The outer guide of a pallet conveyor curve lies on top of two frame beams and overhangs them. Near each end it must be tied to the beam's outer side.

- Beam: vertical side face with a 10 mm T-slot, centred 22.5 mm below the beam's top; M8 cap screw, head 13 mm across.
- Guide: 20 mm thick, underside level with the beam's top, reaching 30.5 mm out from the side face. One M8 screw passes down through it, 16 mm out and in line with the slot's screw. Its lock nut, 13 mm across flats and 9.2 mm high, is underneath.
- Nothing may show beyond the guide's edge.
- Load: 100 N outward at the guide's top edge; assume that one tab takes it all.
- 1,200 a year, indoors.

A single bend links the beam's side to the guide's underside. I cut the tab from 4 mm S235, 26 mm wide, and zinc it.

The top leg reaches 27 mm, so the guide hides it by 3.5 mm. The nut's corners can come to 8.5 mm from the beam, and the bend's curve ends at 8 mm, so the nut just sits flat. That hole's edge is only 3.5 mm from the bend and would be pulled out of round, so it is drilled after bending.

The other leg hangs 38 mm down and has a rounded end. Its hole lies on the slot, where the cap screw's head clears the nut above by 2.8 mm.

The load acts 42.5 mm above the slot's screw. Across that hole the section is (26 − 9) × 4²/6 = 45 mm³, and the stress 94 MPa, well below yield.

CAD program (CadQuery, mm):

```python
"""Guide tab. The origin lies on the beam's top outer edge, in line with both screws; x points outward, y down and z along the slot."""

import cadquery as cq

CLEAR = {3: 3.4, 4: 4.5, 5: 5.5, 6: 6.6, 8: 9}  # clearance holes, ISO 273 medium
BEAM_H = 90
BEAM_Z = 32
SLOT_LEVELS = (22.5, 67.5)
LOW_SLOT_Z, HIGH_SLOT_Z = (BEAM_Z + level for level in SLOT_LEVELS)
BRACKET_T = 4  # also the inside radius of the bends
GUIDE_Z = BEAM_Z + BEAM_H
TAB_W = 26
TAB_REACH = 27
TAB_DROP = 38
TAB_HOLE = 16


def bent_section(along_x, along_y, t):
    """A sheet bent at a radius of its thickness, with the outer corner at the origin."""
    return (
        cq.Workplane("XY")
        .moveTo(2 * t, 0)
        .lineTo(along_x, 0)
        .lineTo(along_x, t)
        .lineTo(2 * t, t)
        .tangentArcPoint((t, 2 * t), relative=False)
        .lineTo(t, along_y)
        .lineTo(0, along_y)
        .lineTo(0, 2 * t)
        .tangentArcPoint((2 * t, 0), relative=False)
        .close()
    )


face = (
    cq.Workplane("YZ")
    .slot2D(2 * TAB_DROP, TAB_W)
    .moveTo(GUIDE_Z - HIGH_SLOT_Z, 0)
    .circle(CLEAR[8] / 2)
    .extrude(TAB_REACH)
)
hole = cq.Workplane("XZ").moveTo(TAB_HOLE, 0).circle(CLEAR[8] / 2).extrude(-BRACKET_T)

tab = (
    bent_section(TAB_REACH, TAB_DROP, BRACKET_T)
    .extrude(TAB_W / 2, both=True)
    .intersect(face)
    .cut(hole)
)

result = tab
```
